- Closes an actuator's belt drive and carries its amplifier. 300 a year; oil mist.
- Datum: the mounting face, at the large pulley's axis; the small pulley is 76.14 away.
- Inside: belt 29.6 in radius at the large pulley; small pulley 16, with a bearing bridge 39.5 high. It shifts 2 inward, 0.5 outward.
- Mounting plate: from -37.5 to 107.5, 65 thick. M4 threads at (-32, ±13.5) and (76.14, ±27); 4 mm dowels at (40, ±28.5).
- Amplifier on the 107.5 end, centred 25 from the face: M3 at ±22 x ±16, M2.5 at ±13 x ±13.
- Two 2 mm leads arrive along the -37.5 side and cross the back to the amplifier, apart from the belt, under flush strips 16 x 2. M2 screws: side, at 10 and 46, -4.5; back, at -15 and 90, ±5.

The cover is a deep pocket with cable channels and threads on three sides. At 300 a year it is milled from 6061 and anodised; a casting die would not pay, and most faces would still need cutting.

The outline follows the plate, 145 x 65 mm. The pocket is two arcs and their tangents: 30.5 mm in radius at the large pulley, which clears the belt by 0.9, and 19 at the small one, which leaves room for its shift. Above and below the large pulley the wall is only 2 mm, enough for a guard that carries no drive load.

The pocket is 41 mm deep, 1.5 beyond the bridge. The cover is 52 mm long, so 11 mm remains at the back. The strip takes 2 and the leads' channel 7, and the last 2 mm shuts the leads off from the belt.

The end under the amplifier is over 12 mm thick, so its M3 and M2.5 threads are blind. Long M4 screws pass through from the back, and two dowels locate the cover.

CAD program (CadQuery, mm):

```python
"""Belt cover."""

import math
import cadquery as cq

PITCH = {2: 0.4, 2.5: 0.45, 3: 0.5, 4: 0.7, 5: 0.8, 6: 1, 8: 1.25}
TAP_DRILL = {2: 1.6, 2.5: 2.05, 3: 2.5, 4: 3.3, 5: 4.2, 6: 5, 8: 6.8}
CLEAR = {2: 2.4, 2.5: 2.7, 3: 3.4, 4: 4.5, 5: 5.5, 8: 9, 10: 11}
POINT = 140  # carbide drills
LEAD_IN = 0.5
THICK = 65
BLOCK_W = 75
BLOCK_R = 10
DOWEL_D = 4
DOWEL_DEPTH = 5.5
PIN_PLAY = 0.1
FLANGE_T = 17
HOUSING_X, HOUSING_L = FLANGE_T, 399
CELL_X, CELL_T = HOUSING_X + HOUSING_L, 26
MOTOR_Y = 76.14  # between the axes, as the belt's length sets it
PLATE_X = CELL_X + CELL_T
PLATE_T = 26
CASE_END, CASE_CORNER = 107.5, 4
COVER_X, COVER_L, COVER_EDGE = PLATE_X + PLATE_T, 52, 1
CAVITY_SCREW_R, CAVITY_MOTOR_R, CAVITY_DEPTH = 30.5, 19, 41
COVER_SCREWS = [(-32, -13.5), (-32, 13.5), (MOTOR_Y, -27), (MOTOR_Y, 27)]
COVER_SINK_D = 7.5
COVER_SINK = 4.5
COVER_DOWELS = [(40, -28.5), (40, 28.5)]
BACK_CHANNEL_DEPTH = 7  # the leads are laid across the back, shut off from the belt, under a strip of their own
BACK_SCREWS = [(y, up) for y in (-15, 90) for up in (-5, 5)]
DUCT_W, DUCT_T, DUCT_ROOM, DUCT_TAP = 16, 2, 0.25, 5
CHANNEL_W, CHANNEL_R = 5, 32.5
DUCT_SEAT_R = BLOCK_W / 2 - DUCT_T
DUCT_SCREWS = [(402, 4.5), (402, -4.5), (478, -4.5), (514, -4.5)]
BOX_X = 493
BOX_SCREWS = [(x, y) for x in (-22, 22) for y in (-16, 16)]
BOX_TAP = 7.5
BOARD_HOLES = [(x, y) for x in (-13, 13) for y in (-13, 13)]
STANDOFF_TAP = 7


def front(z):
    return cq.Workplane(cq.Plane(origin=(0, 0, z), xDir=(1, 0, 0), normal=(0, 0, -1)))


def back(z):
    return cq.Workplane("XY", origin=(0, 0, z))


def key_side(r):
    return cq.Workplane(cq.Plane(origin=(-r, 0, 0), xDir=(0, 0, 1), normal=(-1, 0, 0)))


def motor_side(r, z):
    return cq.Workplane(cq.Plane(origin=(r, 0, z), xDir=(0, 0, 1), normal=(1, 0, 0)))


def cutter(points):
    """A turned section through (diameter, z) points."""
    section = cq.Workplane("XZ").polyline([(d / 2, z) for d, z in points]).close()
    return section.revolve(360, (0, 0, 0), (0, 1, 0)).val()


def point_of(d):
    return d / 2 / math.tan(math.radians(POINT / 2))


def drill_depth(m, depth):
    return depth + 2 * PITCH[m]


def tapped(m, depth):
    core, deep = TAP_DRILL[m], drill_depth(m, depth)
    return cutter([(0, 0), (m, 0), (m, -depth), (core, -depth), (core, -deep), (0, -deep - point_of(core))])


def reamed(d, depth):
    core, deep = round(d - 0.2, 1), depth + 0.6
    return cutter([(0, 0), (d + 0.6, 0), (d, -0.3), (d, -depth), (core, -depth), (core, -deep), (0, -deep - point_of(core))])


def duct_groove(length, channel_l):
    """The strip's seat and the channel under it, along Z from 0."""
    seat = cq.Workplane(origin=(-BLOCK_W / 2, 0, 0)).box(
        DUCT_T, DUCT_W + 2 * DUCT_ROOM, length, centered=(False, True, False)
    )
    channel = cq.Workplane(origin=(-DUCT_SEAT_R, 0, 0)).box(
        DUCT_SEAT_R - CHANNEL_R, CHANNEL_W, channel_l, centered=(False, True, False)
    )
    return seat.union(channel)


def round_ends(left_r, right_r, length):
    """Two circles and their tangents: the left one about the origin, the right one `length` along X."""
    lean = math.asin((left_r - right_r) / length)
    a = (left_r * math.sin(lean), left_r * math.cos(lean))
    b = (length + right_r * math.sin(lean), right_r * math.cos(lean))
    return (
        cq.Workplane("XY")
        .moveTo(*a)
        .threePointArc((-left_r, 0), (a[0], -a[1]))
        .lineTo(b[0], -b[1])
        .threePointArc((length + right_r, 0), b)
        .close()
    )


wall_screw, back_screw = [(x - COVER_X, y) for x, y in DUCT_SCREWS if x > COVER_X]

cover = (
    cq.Workplane("XY", origin=(-BLOCK_W / 2, 0, 0))
    .box(CASE_END + BLOCK_W / 2, THICK, COVER_L, centered=(False, True, False))
    .edges("|Z and >X")
    .chamfer(CASE_CORNER)
    .edges("|Z and <X")
    .fillet(BLOCK_R)
    .faces(">Z")
    .edges()
    .chamfer(COVER_EDGE)
    .faces("<Z")
    .edges()
    .chamfer(LEAD_IN)
)
cover = cover.cut(round_ends(CAVITY_SCREW_R, CAVITY_MOTOR_R, MOTOR_Y).extrude(CAVITY_DEPTH))
cover = (
    cover.copyWorkplane(back(COVER_L))
    .pushPoints(COVER_SCREWS)
    .cboreHole(CLEAR[4], COVER_SINK_D, COVER_SINK)
)
cover = cover.cut(front(0).pushPoints(COVER_DOWELS).eachpoint(reamed(DOWEL_D + PIN_PLAY, DOWEL_DEPTH), True))

# the duct along the side and across the back, and its screws
back_seat = cq.Workplane(origin=(-BLOCK_W / 2, 0, COVER_L - DUCT_T)).box(
    BLOCK_W / 2 + CASE_END, DUCT_W + 2 * DUCT_ROOM, DUCT_T, centered=(False, True, False)
)
back_channel = cq.Workplane(origin=(-BLOCK_W / 2, 0, COVER_L - DUCT_T - BACK_CHANNEL_DEPTH)).box(
    BLOCK_W / 2 + CASE_END, CHANNEL_W, BACK_CHANNEL_DEPTH, centered=(False, True, False)
)
cover = (
    cover.cut(duct_groove(COVER_L, COVER_L))
    .cut(back_seat)
    .cut(back_channel)
    .cut(back(COVER_L - DUCT_T).pushPoints(BACK_SCREWS).eachpoint(tapped(2, DUCT_TAP), True))
    .cut(key_side(DUCT_SEAT_R).pushPoints([wall_screw]).circle(2 / 2).extrude(-DUCT_SEAT_R))
    .cut(key_side(DUCT_SEAT_R).pushPoints([back_screw]).eachpoint(tapped(2, DUCT_TAP), True))
)

box_side = motor_side(CASE_END, BOX_X - COVER_X)
cover = cover.cut(box_side.pushPoints(BOX_SCREWS).eachpoint(tapped(3, BOX_TAP), True)).cut(
    box_side.pushPoints(BOARD_HOLES).eachpoint(tapped(2.5, STANDOFF_TAP), True)
)

result = cover
```
